Pivot for a small safety catch that keeps a table lid from falling. The catch drops into place by its own weight, so it must still swing freely after this pivot has been fixed for good.

Stack, from the mounting plate outward:
- steel plate, 3 mm thick, with a 6.2 mm hole, open behind;
- loose washer, 1.6 mm thick, 8.4 mm bore;
- catch, 3 mm thick, with an 8.2 mm hole.

Also:
- a rod sweeps past 11 mm from the plate's outer face;
- the catch pushes sideways with 310 N when someone leans on the lid;
- it is fitted on a bench with hand tools, indoors, 100 times a year;
- it must not work loose.

A plain rivet swells when it is set and could grip the catch. This one has a shoulder, so the setting force goes into the plate and never reaches the bearing.

The shoulder is 8 mm in diameter and 5 mm long. Washer and catch take 4.6 mm, which leaves 0.4 mm of end play, and the 8.2 mm hole gives 0.2 mm on the diameter. A 12 mm head, 2 mm thick, keeps the catch on and ends 7 mm from the plate, clear of the rod.

A 6 mm spigot passes through the plate. Its end is bored 4 mm, so the thin wall rolls over to a 9 mm rim with little force. The bore goes only 1 mm into the plate's thickness. At the shoulder, where bending is greatest, the spigot is solid: 310 N at 3.1 mm gives 45 MPa.

It is turned from S235, soft enough to roll. The program draws it as set, and a 9 mm rim would not pass the 6.2 mm hole. So turn the spigot plain, 6 mm in diameter and 6.25 mm long, and bore it 4.25 mm deep: the 3.25 mm that stands out behind the plate holds the metal for the rim.

CAD program (CadQuery, mm):

```python
"""Stay rivet, drawn as set. Z = 0 is the plate's outer face; the head lies toward -Z, the rolled rim toward +Z."""

import cadquery as cq

PLATE_T = 3
PIVOT_D, PIVOT_L, HEAD_D, HEAD_T = 8, 5, 12, 2  # the rivet's shoulder seats on the plate and leaves the catch 0.4 of end play
RIVET_D = 6
RIVET_BORE = 4
ROLL_D = 9
ROLL_T = 1

result = (
    cq.Workplane("XY")
    .circle(PIVOT_D / 2)
    .extrude(-PIVOT_L)
    .faces("<Z")
    .workplane()
    .circle(HEAD_D / 2)
    .extrude(HEAD_T)
    .faces(">Z")
    .workplane()
    .circle(RIVET_D / 2)
    .extrude(PLATE_T)
    .faces(">Z")
    .workplane()
    .circle(ROLL_D / 2)
    .extrude(ROLL_T)
    .faces(">Z")
    .workplane()
    .hole(RIVET_BORE, 2 * ROLL_T)
)
```
